The neck of a guide robot turns on a bearing housing that hangs from this part, which lies across two beams of the torso. From the neck axis, the beams are centred 97.5 mm ahead and 112.5 mm behind, 25 mm wide, with M5 threads 60 mm to each side; the housing has a 54 mm body that passes up through the part, and below it a 78 mm flange with four clearance holes for M5 on a 66 mm circle, at 45°, and a fifth 34.5 mm ahead of the axis for the stop peg's screw. A motor with a 22 mm pilot and four M3 threads on a 28 mm circle, geared to the neck, hangs 63 mm behind the axis, and an M5 stop peg 34.5 mm ahead takes 87 N sideways; head and neck weigh 4.2 kg, and two are made a year, for indoor use.

The gear centres depend on this plate: housing and motor must stay 63 mm apart. One flat plate holds both, laser-cut from 6061-T6 and drilled in a jig.

The housing's screws come from below and need threads here, so the plate is 5 mm thick, one diameter of M5. For a 4.2 kg head that is also ample stiffness over a 210 mm span. At 235 x 150 mm it covers both beams' full width and leaves 15 mm beside the beam bolts.

The housing's hole is 54.3 mm and the motor's 22.2 mm, so both drop in by hand and are still centred. The stop peg's screw passes through plate and housing flange together. Three windows, one ahead of the housing and two beside the motor, take out about 0.1 kg.

The part in build123d (millimetres):

```python
"""Deck. Drawn about the pan axis, with x toward the back."""

import math
from collections import namedtuple
from build123d import *

CLEAR = {2: 2.4, 3: 3.4, 4: 4.5, 5: 5.5, 6: 6.6, 8: 9}  # ISO 273 clearance holes
TUBE = 25
BEAM_Y = (-7.5, 202.5)
DECK_W, DECK_T, DECK_BOLT_X = 150, 5, 60
Cartridge = namedtuple("Cartridge", "bearing outside flange nose span bore")
PAN_HUB = Cartridge("6004", 54, 78, 8, 40, 13)
Worm = namedtuple("Worm", "length width height end can can_length shaft out holes screw")
WORM_10 = Worm(46, 32, 25, 14, 25, 34, 8, 21, (36, 24), 3)
Inline = namedtuple("Inline", "d length pilot shaft out circle screws screw")
STEPPER = Inline(36, 35, 22, 8, 23, 28, 4, 3)
MODULE = 1.5
Hinge = namedtuple("Hinge", "bearing gap teeth pinion toward fork sweep overrun motor heading bolts")  # toward: the pinion; fork: the fork's open end; heading: the motor's can
TILT_RANGE = 30
TILT = Hinge("F608", 40, 66, 18, -90, -90, (-TILT_RANGE, 0), (-0.8, -0.5), WORM_10, -20, (14, 12))
NECK_Y = 90
PAN_STOP_R = 34.5
X = Vector(1, 0, 0)


def polar(r, angle):
    return Vector(r * math.cos(math.radians(angle)), r * math.sin(math.radians(angle)))


def circle_of(r, count, start=0):
    return [polar(r, start + 360 * k / count) for k in range(count)]


def corners(width, height):
    return [Vector(i * width / 2, j * height / 2) for i in (-1, 1) for j in (-1, 1)]


def cut_circles(d, points):
    with Locations(*points):
        Circle(d / 2, mode=Mode.SUBTRACT)


def pinion_at(hinge):
    return polar(MODULE * (hinge.teeth + hinge.pinion) / 2, hinge.toward)


def motor_holes(motor):
    if isinstance(motor, Worm):
        return [p + X * (motor.end - motor.length / 2) for p in corners(*motor.holes)]
    return circle_of(motor.circle / 2, motor.screws, 45 if motor.screws == 4 else 0)


def hub_bolts(hub):
    return circle_of((hub.outside + hub.flange) / 4, 4, 45)


front, back = BEAM_Y[0] - TUBE / 2 - NECK_Y, BEAM_Y[1] + TUBE / 2 - NECK_Y
motor = X * pinion_at(TILT).length
with BuildPart() as deck:
    with BuildSketch():
        with Locations(((front + back) / 2, 0)):
            RectangleRounded(back - front, DECK_W, 6)
        with Locations((-62, 0)):
            RectangleRounded(36, 100, 10, mode=Mode.SUBTRACT)
        with Locations((60, -47), (60, 47)):
            RectangleRounded(66, 32, 10, mode=Mode.SUBTRACT)
        cut_circles(PAN_HUB.outside + 0.3, [(0, 0)])
        cut_circles(5, hub_bolts(PAN_HUB))
        cut_circles(CLEAR[5], [(y - NECK_Y, k * DECK_BOLT_X) for y in BEAM_Y for k in (-1, 1)])
        cut_circles(STEPPER.pilot + 0.2, [motor])
        cut_circles(CLEAR[3], [motor + p for p in motor_holes(STEPPER)])
        cut_circles(CLEAR[5], [-X * PAN_STOP_R])
    extrude(amount=DECK_T)

result = deck.part
```
